Set in the floor of an aluminium fork, this part guides the hardened steel tail of a gripper's wedge over a 12 mm stroke and must stop the wedge from twisting. The tail measures 17.96 x 13.56 mm, with its long edges cut back to a 21.6 mm circle, and when fully forward it ends 9 mm behind the fork's floor, which is the datum. The jaws twist it with up to 7.3 N m and push it sideways when one finger lands first; it runs greased for up to 40 million cycles, a 28 mm socket begins 11.5 mm behind the floor, a clamp slit across the upper half comes to 10.2 mm behind it, and the pocket will be cut to suit.

Aluminium would wear under a hardened tail, so the guide is a separate frame of phosphor bronze, milled from flat bar. It is 9 mm long, the most that the tail still fills when fully forward, and leaves 2.5 mm of frame in front of the socket, but only 1.2 mm in front of the clamp slit.

The way is 18 x 13.6 mm, 0.04 mm larger than the tail. A 2.6 mm round relief at each corner lets the tail's edges run free, so the twist is borne by the flats. I estimate about 15 MPa there once they have bedded in, still to be tested.

Outside it is 25.96 x 20.96 mm with 5 mm corners, for walls of about 4 mm, which thin to 2 mm at the corner reliefs. It is bonded into its pocket with a slight gap, because a press fit would close the way. It is symmetrical and goes in either way round.

The model, in FreeCAD:

```python
"""Wedge guide. Bears the wedge's twist and its side load. It goes into its pocket either way round.

x runs forward from the guide's rear face, which lies 9 mm behind the fork's floor.
"""

import FreeCAD as App
import Part
from FreeCAD import Vector

BREAK = 0.3
LINER_W, LINER_H, LINER_L, LINER_R, LINER_BOND = 26, 21, 9, 5, 0.04
WAY_W, WAY_H, WAY_R = 18, 13.6, 1.25
WAY_RELIEF_D = 2.6  # at each corner, so that the tail's edges run free


def rounded_bar(width, height, radius):
    """A bar along x, centred on the axis, with its long edges rounded."""
    bar = Part.makeBox(LINER_L, width, height, Vector(0, -width / 2, -height / 2))
    return bar.makeFillet(radius, [e for e in bar.Edges if e.BoundBox.XLength > LINER_L / 2])


liner = rounded_bar(LINER_W - LINER_BOND, LINER_H - LINER_BOND, LINER_R)
liner = liner.cut(rounded_bar(WAY_W, WAY_H, WAY_R))

end_edges = [e for e in liner.Edges if e.BoundBox.XLength < 0.01]
liner = liner.makeChamfer(BREAK, end_edges)

reliefs = [
    Part.makeCylinder(WAY_RELIEF_D / 2, LINER_L, Vector(0, y, z), Vector(1, 0, 0))
    for y in (-WAY_W / 2, WAY_W / 2)
    for z in (-WAY_H / 2, WAY_H / 2)
]
liner = liner.cut(reliefs).removeSplitter()

result = liner
Part.show(result)
```
